A closed motor sheds 430 W through its ribbed frame, and this fan must drive the air along it, whichever way the shaft turns. Speed is up to 1,500 rpm.

The datum is the shoulder on the shaft that the fan is pushed against. From there:

- a 20 mm seat runs outward, with a circlip's face at 22.3 mm
- a 6 mm key with round ends, standing 2.5 mm above the seat, lies between 4 and 18 mm
- a fixed hub ends 3 mm inward of the shoulder
- the cowl round the fan has an inside radius of 77.3 mm, and its intake grille lies at 57.8 mm. Air comes in there and leaves past the fan's rim, towards the motor.

The fan may not rattle on its seat. Air is at up to 40 °C, dusty and damp. We make 50,000 motors a year and want this part cheap.

Both senses of rotation rule out curved blades, so seven straight radial ones throw the air outward. They reach radius 68 mm, which leaves 9.3 mm to the cowl. The disc behind them stops at 56 mm, so the air has a way round its edge towards the motor.

Injection-moulded PP is cheap at this volume and does not rust. At the rim the speed is 10.7 m/s, and the spinning stress about 0.1 MPa. Disc and blades are all 1.8 to 2.5 mm thick, so they cool evenly, and both draft one way.

A drafted bore cannot grip a straight shaft. The bore is therefore 20.5 mm with draft, and six narrow straight lands close it to 19.9 mm, 0.1 tight on the seat. Six narrow contacts give way more easily than a full ring. The keyway has draft too, from 5.9 mm at the shoulder. Where the key's round end reaches full width, 7 mm out, the keyway is already 6.03 mm wide, so it drives the fan but does not pinch the key. The hub swells round the keyway.

The hub is 20.8 mm long, which leaves 1.5 mm before the circlip for a wave spring washer. The washer gives way to moulding spread and to the hub's growth in heat.

Heat opens the bore too. With the hub at 70 °C, 50 °C warmer than when it was fitted, the PP has outgrown the steel seat by 20 x 50 x 0.00011 = 0.11 mm. The 0.1 mm grip is then gone, and without the washer the fan could rattle. The washer measures about 20.5 x 26 mm and presses the hub against the shoulder with some 30 N at 1.5 mm high. At a friction of 0.2 the shoulder alone then holds 30 x 0.2 = 6 N sideways, and the fan weighs only 0.4 N, so it stays put, hot or cold.

The part in build123d (millimetres):

```python
"""Fan. Straight blades, so that it blows in either sense"""

from build123d import *

FAN_TIGHT = 0.1
KEY_W = 6
FAN_SEAT_D = 20
FAN_BORE = 20.5
FAN_LAND_W = 2
FAN_HUB_L = 20.8  # leaves 1.5 before the circlip for a wave spring washer
FAN_R, FAN_DISC_R, FAN_T, BLADES, BLADE_H, BLADE_T, FAN_HUB_R = 68, 56, 2.5, 7, 28, 2.2, 13.5


def outline(*points):
    """A face through (u, v) points; a third number rounds that corner."""
    with BuildSketch() as sketch:
        with BuildLine():
            Polyline(*[p[:2] for p in points], close=True)
        make_face()
        for u, v, r in (p for p in points if len(p) == 3):
            fillet(sketch.vertices().sort_by_distance((u, v))[0], r)
    return sketch.sketch


def turned(*points):
    """An (r, z) outline revolved about z."""
    with BuildPart() as body:
        with BuildSketch(Plane.XZ):
            add(outline(*points))
        revolve(axis=Axis.Z)
    return body.part


def fan_core_pin():
    """A drafted bore and keyway, with six straight lands that grip the shaft."""
    with BuildPart() as pin:
        with BuildSketch():
            Circle(FAN_BORE / 2)
            Rectangle(KEY_W - FAN_TIGHT, FAN_SEAT_D / 2 + 2.8, align=(Align.CENTER, Align.MIN))
        extrude(amount=FAN_HUB_L, taper=-0.55)
        with BuildSketch():
            with PolarLocations(FAN_BORE / 2, 6):
                Rectangle(FAN_LAND_W, FAN_LAND_W)
            Circle((FAN_SEAT_D - FAN_TIGHT) / 2, mode=Mode.SUBTRACT)
        extrude(amount=FAN_HUB_L, mode=Mode.SUBTRACT)
    return pin.part


with BuildPart() as fan:
    with BuildSketch():
        with PolarLocations(0, BLADES, 90):
            Rectangle(FAN_R + 1, BLADE_T + 0.3, align=(Align.MIN, Align.CENTER))
    extrude(amount=BLADE_H + 1, taper=0.7)
    add(turned((FAN_HUB_R - 1, 0), (FAN_R, 0), (FAN_R - 0.6, BLADE_H - 10), (FAN_R - 10, BLADE_H), (FAN_R / 2, BLADE_H), (FAN_HUB_R - 1, FAN_HUB_L / 2)), mode=Mode.INTERSECT)
    add(turned((0, 0), (FAN_DISC_R, 0), (FAN_DISC_R - 0.2, FAN_T), (FAN_HUB_R + 0.3, FAN_T), (FAN_HUB_R - 0.2, FAN_HUB_L), (0, FAN_HUB_L)))
    with BuildSketch():  # the hub swells round its keyway
        RectangleRounded(KEY_W + 6, FAN_HUB_R + 2.5, 2, align=(Align.CENTER, Align.MIN))
    extrude(amount=FAN_HUB_L, taper=1)
    add(fan_core_pin(), mode=Mode.SUBTRACT)

result = fan.part
```
